This part joins a micro servo to a camera head in the cheek of a pocket drone. Both have 6 mm cranks on parallel shafts 17 mm apart, and the camera must follow the servo degree for degree. A spring always turns the head upward.

The datum is the common outer face of the two cranks.
- Head's crank: a 1.4 mm pin that stands 1.4 mm out of the face. Its hub, 4.6 mm across, stands 1.2 mm out.
- Servo's horn: a 1.2 mm hole through 1.1 mm of plastic, in an arm 2.8 mm wide.
- The servo's hub, 4.6 mm across, stands 0.5 mm out of the face, and its screw, 2.4 mm across, 1.2 mm.
- The cheek's outer wall is about 1.8 mm out at the head's crank, and up to 2.2 mm at the servo's horn.

Force: up to 4.7 N, push or pull. The cranks swing from 45° to 135° against the line between the pivots. It is hung in place by hand, sideways. 200,000 a year.

Equal cranks follow each other exactly only if the link is as long as the shafts are apart, so its centres are 17 mm apart. I mould it in acetal, which runs dry on pins.

One end is an eye of 1.5 mm for the 1.4 mm pin. The other has a pin of its own, 1.1 mm, for the hole in the horn; each pivot has 0.1 mm of play, which the head's spring keeps on one side. The pin is 1.4 mm long and passes right through the horn. Its worst bending comes when the link has slid 0.8 mm out to the wall and 0.6 mm of the pin is left in the horn: 4.7 × 1.1 / 0.13 = 40 MPa, where acetal yields at about 65.

The bar is 1.6 mm wide and 1.4 mm thick. In push it would buckle at π² × 2,600 × 0.37 / 17² = 33 N, seven times the load. It can be straight: at the ends of travel its centre line passes 4.2 mm from the servo's axis or the head's, and its edge clears either hub by 1.1 mm. The nearby cheek wall keeps it from working off its pins, so it needs no clip.

The part in OpenSCAD (millimetres):

```openscad
// Tilt link. An eye for the head's arm, and a pin for the hole in the servo's horn.

$fn = 96;

PIVOT_PLAY = 0.1;
LINK_L = 17;
CRANK_PIN_D = 1.4;
ARM_T = 1.1;
LINK_T = 1.4;
HORN_W = 2.8;  // the horn that is sold with the servo
HORN_HOLE_D = 1.2;
LINK_W = 1.6;
PIN_CHAMFER = 0.15;

// Round pin along z, from root down to tip: d across, and chamfered at the tip.
module pin(root, tip, d, chamfer) {
    rotate_extrude()
        polygon([
            [0, tip],
            [d / 2 - chamfer, tip],
            [d / 2, tip + chamfer],
            [d / 2, root],
            [0, root]
        ]);
}

module link_profile() {
    difference() {
        union() {
            hull()
                for (x = [0, LINK_L])
                    translate([x, 0]) circle(d = LINK_W);
            circle(r = CRANK_PIN_D / 2 + 0.85);
            translate([LINK_L, 0]) circle(r = HORN_W / 2 - 0.2);
        }
        circle(d = CRANK_PIN_D + PIVOT_PLAY);
    }
}

union() {
    linear_extrude(LINK_T) link_profile();
    // the pin's root is sunk into the link
    translate([LINK_L, 0, 0])
        pin(LINK_T / 2, -ARM_T - 0.3, HORN_HOLE_D - PIVOT_PLAY, PIN_CHAMFER);
}
```
